This plate is the electronics deck of a small racing-type quadcopter and the upper half of the clamp that holds its four arms. Positions are in mm from the aircraft's centre, x sideways, y rearward.

- Posts stand on it, held by M2 screws from below, at (±12.3, -48), (±12.3, -2.3) and (±9.7, 37).
- Each arm lies beneath it and has one M2 screw of its own, from below, at (±16.5, -32.5) or (±16.5, -17.9). The screw needs a lasting thread here.
- Main boards: M2 screws on a 25.5 or 26.5 square, turned 45° about (0, -25.2).
- Extra board: a 16 or 20 square about (0, 19).
- A hard landing puts 11 N upward at each motor, at (±72.5, -52.5) and (±71, 52.5).
- Outdoor use; low mass, but price comes first.
- 1,000 a year.

The plate must hold arms, posts and two families of boards with little mass. I rout it from 1.5 mm aluminium 7075-T6 and drill it in the same set-up: strong sheet at a lower price than carbon laminate, with no press tool to pay for.

An M2 thread cut in 1.5 mm has fewer than four turns and would wear with repeated arm changes. The four arm screws therefore get 3.2 mm holes for steel press nuts. Post screws pass through 2.2 mm holes.

Each board position gets four short slots along the square's diagonals, 2.2 mm wide, which take both the smaller and the larger square. The main set reaches out to the waist, so the plate is kept 21.6 mm wide there on each side of the centre. Behind the arms it narrows, since the posts and the extra board need less width. Two windows along the centre line remove metal between the screw positions.

The part in CadQuery (millimetres):

```python
"""Rear bottom plate."""

from math import sin, sqrt, tan
import cadquery as cq

BOTTOM_T = 1.5
CORNER_R = 1  # least corner of a routed outline
M2_CLEAR = 2.2
FRONT_POST = (12.3, -48)
REAR_POST = (12.3, -2.3)
TAIL_POST = (9.7, 37)
WAIST = 21.6
FRONT_LOCK, REAR_LOCK = (16.5, -32.5), (16.5, -17.9)  # the one screw of each arm
PRESS_NUT_HOLE = 3.2
STACK_Y, STACK_SQUARES, STACK_TURN = -25.2, (25.5, 26.5), 45
DECK_Y, DECK_SQUARES = 19, (16, 20)
BELLY_WINDOW = [(0, -38.2), (6, -38.2, 4), (11, -29, 6), (11, -21.4, 6), (6, -12.2, 4), (0, -12.2)]
UPPER_EDGE = [(0, -47.5), (7, -47.5, 2), (9.5, -51.2, 2), (15.3, -51.2, 3), (15.3, -44.5, 2), (20.8, -40, 3), (20.8, -31, 4), (WAIST, -28, 4), (WAIST, -22.4, 4),
              (20.8, -19.4, 4), (20.8, -10.4, 3), (15.3, -6, 2), (14.8, 11.5), (13, 13), (13, 16), (14, 17.5), (13.3, 31, 6), (12.6, 40.2, 2.8),
              (6.5, 40.2, 3), (4, 36.5, 2), (0, 36.5)]
DECK_WINDOW = [(0, 2, 2), (4, 6, 2), (4, 29, 2), (0, 33, 2)]


def pair(*points):
    """Each point of the left side with its twin on the right."""
    return [(side * x, *rest) for x, *rest in points for side in (1, -1)]


def whole(half):
    """A symmetric outline from its left half."""
    return half + [(-x, *rest) for x, *rest in reversed(half) if x]


def outline(corners):
    """A polygon with round corners (x, y, radius)."""
    points, arcs = [cq.Vector(*corner[:2]) for corner in corners], []
    for k, at in enumerate(points):
        radius = (*corners[k], CORNER_R)[2]
        back, on = (points[k - 1] - at).normalized(), (points[(k + 1) % len(points)] - at).normalized()
        half = back.getAngle(on) / 2
        arcs.append((at + back * (radius / tan(half)), at + (back + on).normalized() * (radius * (1 / sin(half) - 1)), at + on * (radius / tan(half))))
    last = arcs[-1][2]
    wire = cq.Workplane("XY").moveTo(last.x, last.y)
    for start, middle, end in arcs:
        wire = wire.lineTo(start.x, start.y).threePointArc(middle, end)
    return wire.close()


def symmetric(half):
    """A symmetric outline whose middle stays straight where the half ends square to the centre line."""
    ends = [end for end, beside in ((half[0], half[1]), (half[-1], half[-2])) if end[1] == beside[1]]
    return outline([corner for corner in whole(half) if corner not in ends])


def board_slots(y, squares, turn, width):
    """Four slots that take both of two square board patterns."""
    small, large = squares
    return (
        cq.Workplane("XY", origin=(0, y, 0))
        .polarArray((small + large) / 2 / sqrt(2), 45 + turn, 360, 4)
        .slot2D((large - small) / sqrt(2) + width, width)
    )


plate = (
    symmetric(UPPER_EDGE).extrude(BOTTOM_T)
    .cut(symmetric(BELLY_WINDOW).extrude(BOTTOM_T))
    .cut(symmetric(DECK_WINDOW).extrude(BOTTOM_T))
    .cut(board_slots(STACK_Y, STACK_SQUARES, STACK_TURN, M2_CLEAR).extrude(BOTTOM_T))
    .cut(board_slots(DECK_Y, DECK_SQUARES, 0, M2_CLEAR).extrude(BOTTOM_T))
)
plate = (
    plate.faces(">Z").workplane(origin=(0, 0, BOTTOM_T))
    .pushPoints(pair(FRONT_POST, REAR_POST, TAIL_POST)).hole(M2_CLEAR)
)
plate = (
    plate.faces(">Z").workplane(origin=(0, 0, BOTTOM_T))
    .pushPoints(pair(FRONT_LOCK, REAR_LOCK)).hole(PRESS_NUT_HOLE)
)

result = plate
```
